- The leading blade of a floor robot's squeegee. Water must get past it into a suction channel; a second blade behind wipes the floor dry.
- It lies on the front face of a metal body 333.5 mm long, whose lower edge is 8 mm above the floor.
- Ten M3 threads in that face, 16 mm above the floor: the first 22.75 mm from either end, the pitch 32 mm.
- Screws: shoulder 4 mm across and 1.7 mm long, head 9 mm.
- The channel's outlet is a 14 mm hole with 15 kPa of suction.
- A turning roller comes within 4 mm of the face at 24 mm height.
- Rubs on tile and stone at 0.5 m/s in dirty water. A wear part: 1,200 a year for new robots, plus spares.

Natural rubber stays supple and wears slowly on wet floors. The blade is flat, so it is die cut from 2 mm sheet, which also makes spares cheap. It measures 333.5 x 24 mm and leaves 2 mm to the roller.

Five notches, 5 mm wide and 7 mm high, let in water and air. Together they open 175 mm², slightly more than the 14 mm outlet's 154 mm², so they aren't the tightest place while the blade stands upright. They end 1 mm below the metal body. Each lies midway between two screws, where the rubber isn't cut by a hole.

The ten 4 mm holes fit the screws' shoulders. These stop the heads at 1.7 mm, which squeezes the rubber by 15%. That holds it without making the edge wavy, however hard someone tightens.

CAD program (build123d, mm):

```python
"""Front blade, drawn flat: x runs along the floor, y is the height above it. The blade's middle lies at x = -2.25."""

import math
from build123d import *

CUT = Mode.SUBTRACT
GAP = 0.5
DECK_X = 165
PLATE_T = 4
BLADE_H, BLADE_T, BLADE_SCREWS, BLADE_PITCH, BLADE_SCREW_Z, NOTCH_PITCH = 24, 2, 10, 32, 16, 64
NOTCH = (5, 7)
BLADE_SHOULDER = (4, 1.7)
SQUEEGEE_X = (-DECK_X - PLATE_T, DECK_X - GAP)


def poly(*points):
    """A closed outline; a third number rounds that corner."""
    if sum(a[0] * b[1] - a[1] * b[0] for a, b in zip(points, points[1:] + points[:1])) < 0:
        points = points[::-1]
    corners = []
    for i, p in enumerate(points):
        a, b, c = (Vector(q[0], q[1]) for q in (points[i - 1], p, points[(i + 1) % len(points)]))
        if len(p) > 2 and p[2]:
            u, w = (a - b).normalized(), (c - b).normalized()
            half = math.radians(u.get_angle(w)) / 2
            run = p[2] / math.tan(half)
            corners.append((b + u * run, b + (u + w).normalized() * (p[2] / math.sin(half) - p[2]), b + w * run))
        else:
            corners.append((b,))
    edges = []
    for here, following in zip(corners, corners[1:] + corners[:1]):
        if len(here) == 3:
            edges.append(Edge.make_three_point_arc(*here))
        if (following[0] - here[-1]).length > 1e-6:
            edges.append(Edge.make_line(here[-1], following[0]))
    return Face(Wire(edges))


def rect(u0, u1, v0, v1, r=0, grow=0):
    (u0, u1), (v0, v1) = sorted((u0, u1)), sorted((v0, v1))
    return poly(*((u, v, r + grow if r else 0) for u, v in ((u0 - grow, v0 - grow), (u1 + grow, v0 - grow), (u1 + grow, v1 + grow), (u0 - grow, v1 + grow))))


def row(count, pitch, middle=0):
    return [middle + (k - (count - 1) / 2) * pitch for k in range(count)]


BLADE_HOLES = row(BLADE_SCREWS, BLADE_PITCH, sum(SQUEEGEE_X) / 2)
ends = SQUEEGEE_X
spots = BLADE_HOLES
notches = row(5, NOTCH_PITCH, sum(SQUEEGEE_X) / 2)

with BuildPart() as strip:
    with BuildSketch():
        add(rect(*ends, 0, BLADE_H, 1))
        with Locations(*[(x, BLADE_SCREW_Z) for x in spots]):
            Circle(BLADE_SHOULDER[0] / 2, mode=CUT)
        for x in notches:
            add(rect(*row(2, NOTCH[0], x), -1, NOTCH[1]), mode=CUT)
    extrude(amount=BLADE_T)

result = strip.part
```
